For the motor of a toy quadcopter's rotor drive we need the small gear, 200,000 a year. The motor's smooth shaft is 1 mm in diameter and stands 5 mm out of its front face, through a nose 0.5 mm high. A 78-tooth acetal wheel of module 0.3 (20 degrees, profile shift -0.3, teeth thinned by 0.08 mm for backlash) runs 13.5 mm away, its teeth 1.6 to 3.6 mm from the motor's face. Speed is 39,700 rpm at 1.2 mN m, with peaks of 2.1 mN m. The gear must pass a 5.9 mm hole when the fitted motor is put in its place, and damp air must not loosen it.

The centres leave 12 teeth with a profile shift of +0.3, which also makes these small teeth stouter. Across the tips the gear is 4.4 mm, so it passes the hole. The root circle of 2.9 mm leaves 1 mm of nylon round the bore.

At peak the shaft must pass 2.1 / 0.5 = 4.2 N at its surface by friction alone. The bore is therefore 0.96 mm, and is gauged at 0.92 to 0.98 mm after conditioning, when the nylon has taken up its moisture. A 1.1 mm hub below the teeth lengthens the grip, and a lead-in starts the shaft straight.

It is pressed on until the hub is flush with the shaft's end, which needs no gauge and leaves 0.4 mm to the motor's nose. The teeth are 3 mm long, so they overlap the wheel's by 0.3 mm and 0.7 mm.

CAD program (FreeCAD, mm):

```python
"""Pinion. The motor's front face lies at z = -4.6, and its shaft points down to z = -9.6."""

import math
import FreeCAD as App
import Part
from FreeCAD import Vector

DRAFT = 0.7  # on bosses, posts and ribs
MODULE = 0.3
PINION_TEETH = 12
SHIFT = 0.3
ADDENDUM, DEDENDUM = 1.08, 1.4  # long teeth stay in mesh when the centres are 0.2 wide
PINION_Z, PINION_FACE, PINION_BORE, PINION_HUB = -8.5, 3, 0.96, 2.4  # pressed on until its hub is flush with the shaft's end
MOTOR_E = 5
MOTOR_Z = -4.6


def lean(length, angle=DRAFT):
    return length * math.tan(math.radians(angle))


def taper(d, start, end, angle=DRAFT):
    """A round boss, post or well that is d across at start and widens toward end."""
    length = abs(end - start)
    return Part.makeCone(d / 2, d / 2 + lean(length, angle), length, Vector(0, 0, start), Vector(0, 0, end - start))


def teeth(count, shift):
    """An involute wheel of 20 degrees, with a tooth on +x."""
    pressure, pitch = math.radians(20), MODULE * count / 2
    base, tip, root = pitch * math.cos(pressure), pitch + MODULE * (ADDENDUM + shift), pitch - MODULE * (DEDENDUM - shift)
    half = MODULE * (math.pi / 2 + 2 * shift * math.tan(pressure)) / (2 * pitch) + math.tan(pressure) - pressure
    roll = lambda r: math.acos(min(base / r, 1))
    flank = [(r, half - math.tan(roll(r)) + roll(r)) for r in (root, (root + tip) / 2, tip)]
    edges = []
    for k in range(count):
        at = lambda r, turn, k=k: Vector(r * math.cos(turn + 2 * math.pi * k / count), r * math.sin(turn + 2 * math.pi * k / count), 0)
        edges += [
            Part.Arc(*[at(r, -turn) for r, turn in flank]).toShape(),
            Part.LineSegment(at(tip, -flank[2][1]), at(tip, flank[2][1])).toShape(),
            Part.Arc(*[at(r, turn) for r, turn in reversed(flank)]).toShape(),
            Part.LineSegment(at(root, flank[0][1]), at(root, 2 * math.pi / count - flank[0][1])).toShape(),
        ]
    return Part.Face(Part.Wire(edges))


def bore(d, mouth, end, lead=0.3):
    """A straight bore from its mouth to its end, with a lead-in."""
    start, along = Vector(0, 0, mouth), Vector(0, 0, end - mouth)
    hole = Part.makeCylinder(d / 2, abs(end - mouth), start, along)
    return hole.fuse(Part.makeCone(d / 2 + lead, d / 2, lead, start, along))


pinion = teeth(PINION_TEETH, SHIFT).translated(Vector(0, 0, PINION_Z)).extrude(Vector(0, 0, PINION_FACE))
pinion = pinion.fuse(taper(PINION_HUB, MOTOR_Z - MOTOR_E, PINION_Z))
pinion = pinion.cut(bore(PINION_BORE, PINION_Z + PINION_FACE, MOTOR_Z - MOTOR_E)).removeSplitter()

result = pinion
Part.show(result)
```
